To fine-tune the balance of a long horizontal beam that hangs on two ropes, a mass of at least 0.4 kg must be movable along the beam's outer side and stay where it is clamped. The beam is a 60 mm square aluminium profile; its lower side slot is centred 15 mm below the beam's middle and takes M6 slot nuts with M6 × 16 screws, which need 10 mm of material under their heads, and the upper slot, 15 mm above the middle, must stay free. Two are needed each year, for constant use in fresh water.

Mass in a small, durable piece suggests stainless steel, which needs no coating under water. A plate of 90 × 65 × 10 mm weighs 0.46 kg: 58.5 cm³ at 7.9 g/cm³. It is cut on the laser in one operation.

The 10 mm thickness is also the grip that the M6 × 16 screws need, so there is no counterbore. Two holes, 50 mm apart, keep the plate from turning; they are 7 mm wide, which gives the slot nuts some play.

The holes lie 12 mm above the plate's middle. Its top edge therefore ends 5.5 mm above the beam's middle, short of the upper slot, and most of the mass hangs low.

CAD program (CadQuery, mm):

```python
"""Trim weight."""

import cadquery as cq

PLATE_R = 5  # corners of cut plates
WEIGHT_L = 90
WEIGHT_H = 65
WEIGHT_T = 10
WEIGHT_SCREW = (25, 12)
CLEAR = {3: 3.4, 4: 4.5, 5: 5.5, 6: 6.6, 8: 9}
WEIGHT_SCREWS = [(s * WEIGHT_SCREW[0], WEIGHT_SCREW[1]) for s in (-1, 1)]


def make_trim_weight():
    return (
        cq.Workplane("XY")
        .rect(WEIGHT_L, WEIGHT_H)
        .extrude(WEIGHT_T)
        .edges("|Z")
        .fillet(PLATE_R)
        .cut(
            cq.Workplane("XY")
            .pushPoints(WEIGHT_SCREWS)
            .circle(CLEAR[6] / 2 + 0.2)
            .extrude(WEIGHT_T)
        )
    )


result = make_trim_weight()
```
